Across the middle of a remote-controlled mower stands a frame that guards the hood, carries the side doors and takes the lifting slings. Its two feet are 834 mm apart between centres; measured up from them, the roof's top lies at 618 mm and the door hinges at 56 and 258 mm, against outer skins 442 mm from the centre line. Levelling cylinders act on pins 600 mm from the centre line and 356 mm up, one pushing with 21.6 kN at 15 degrees from upright. The whole machine, 2,200 kg, hangs from two eyes 150 mm each side of the centre; hinges, latches and lamps come with M6 screws, and 60 frames are needed a year.

One bent tube carries the forces round the corners without a weld there. I take 80 × 50 × 6 mm S355 box tube and bend it over its 50 mm side, twice, at a centreline radius of 175 mm. Its outer faces lie flush with the door skins, so the hinges sit flat. The top is 741 mm above the feet, and the tube's underside clears the roof by 73 mm.

The cylinder's upward 20.8 kN acts 183 mm outside the leg's centre: 3.8 kN m. If one leg took it all, a section modulus of 18,800 mm³ gives 202 MPa. Lifting puts 10.8 kN × 0.267 m = 2.9 kN m into the top at most, or about 153 MPa.

The 6 mm wall gives M6 threads their full diameter in depth, so hinges, nose latches and lamps screw straight into the tube, where no nut could be reached.

The model, in FreeCAD:

```python
"""Guard hoop. Z is up from the ground: the feet, which are the tube's two ends, lie at z = 1004. The tube's middle is at x = 225, and y = 0 is the centre line."""

import FreeCAD as App
import Part
from FreeCAD import Vector

RIGHT, LEFT = -1, 1
SIDES = {RIGHT: "right", LEFT: "left"}
SILL_Z = 984
HOOD_Y = 440
SKIN = 2
SKIN_Y = HOOD_Y + SKIN
HOOP_X, HOOP_W, HOOP_D, HOOP_WALL, HOOP_TOP, HOOP_R, FOOT_T = 225, 80, 50, 6, 1745, 175, 20
HOOP_LINE = SKIN_Y - HOOP_D / 2, SILL_Z + FOOT_T, HOOP_TOP - HOOP_D / 2
DOOR_HINGE_X = 178
DOOR_HINGE_Z = (1060, 1262)
HINGE_HOLES = ((26, -20), (26, 20))
NOSE_LATCH = (248, 1060)
LAMP_Y = 195


def rounded_rectangle(centre, width, depth, radius):
    """A horizontal face, width along x and depth along y, with rounded corners."""
    u, v = width / 2 - radius, depth / 2 - radius
    arcs = [
        Part.makeCircle(radius, centre + Vector(du, dv, 0), Vector(0, 0, 1), start, start + 90)
        for du, dv, start in ((u, v, 0), (-u, v, 90), (-u, -v, 180), (u, -v, 270))
    ]
    edges = []
    for arc, following in zip(arcs, arcs[1:] + arcs[:1]):
        edges += [arc, Part.makeLine(arc.Vertexes[-1].Point, following.Vertexes[0].Point)]
    return Part.Face(Part.Wire(edges))


def hinge_holes(x, heights, way):
    return [(x + way * dx, z + dz) for z in heights for dx, dz in HINGE_HOLES]


y, low, high = HOOP_LINE
foot = Vector(HOOP_X, -y, low)
outer = rounded_rectangle(foot, HOOP_W, HOOP_D, 2 * HOOP_WALL)
inner = rounded_rectangle(foot, HOOP_W - 2 * HOOP_WALL, HOOP_D - 2 * HOOP_WALL, HOOP_WALL)
section = outer.cut(inner).Faces[0]

# One leg and its bend, then the same turned round to the other side
rise = Vector(0, 0, high - HOOP_R - low)
bend_centre = Vector(HOOP_X, HOOP_R - y, high - HOOP_R)
leg = section.extrude(rise)
bend_start = section.translated(rise)
bend = bend_start.revolve(bend_centre, Vector(-1, 0, 0), 90)
top = bend_start.rotated(bend_centre, Vector(-1, 0, 0), 90).extrude(Vector(0, 2 * (y - HOOP_R), 0))
others = [s.rotated(Vector(HOOP_X, 0, 0), Vector(0, 0, 1), 180) for s in (leg, bend)]
hoop = leg.multiFuse([bend, top] + others).removeSplitter()

holes = []
for s in SIDES:
    for x, z in hinge_holes(DOOR_HINGE_X, DOOR_HINGE_Z, 1) + [NOSE_LATCH]:
        holes.append(Part.makeCylinder(6 / 2, 500 - y, Vector(x, s * y, z), Vector(0, s, 0)))
for lamp_y in (-LAMP_Y, LAMP_Y):
    holes.append(Part.makeCylinder(6 / 2, 400 - HOOP_X, Vector(HOOP_X, lamp_y, high), Vector(1, 0, 0)))

result = hoop.cut(holes)
Part.show(result)
```
